Small photo sensors are clamped anywhere along a slot in an aluminium profile, each by two M3 x 8 screws 19 mm apart through ears 3 mm thick. Behind a mouth 4 mm wide and lips 2 mm thick, the slot opens to 8 mm high and 3.5 mm deep, and what we need inside takes the screws, can be slid in from the profile's end and does not turn as they are tightened. Each module has three sensors, which makes 1,200 sensors a year.

One bar for both screws is easier to place than two loose nuts, and it keeps their spacing. At 7 mm high in an 8 mm slot it slides freely but cannot turn, and it overlaps each lip by 1.5 mm.

The screw sets the thickness: 8 mm less the 3 mm ear and the 2 mm lip leaves 3 mm, so the bar is 3 mm thick. That gives six turns of M3, and the tip stays 0.5 mm off the slot's floor. A length of 26 mm leaves 3.5 mm beyond each thread's centre.

The bar is laser cut from S235, with 1 mm corner radii so that it does not catch on the way in. Both threads are drilled and tapped in a jig, and zinc plating protects the steel.

CAD program (CadQuery, mm):

```python
"""Sensor nut."""

import cadquery as cq

SENSOR_HOLES = 19
SENSOR_NUT_L, SENSOR_NUT_W, SENSOR_NUT_T = 26, 7, 3

nut = (
    cq.Workplane("XY")
    .box(SENSOR_NUT_L, SENSOR_NUT_W, SENSOR_NUT_T, centered=(True, True, False))
    .edges("|Z")
    .fillet(1)
)

# sensor screws: threads are plain, at the major diameter
nut = (
    nut.faces(">Z")
    .workplane(origin=(0, 0, SENSOR_NUT_T))
    .rarray(SENSOR_HOLES, 1, 2, 1)
    .hole(3)
)

result = nut
```
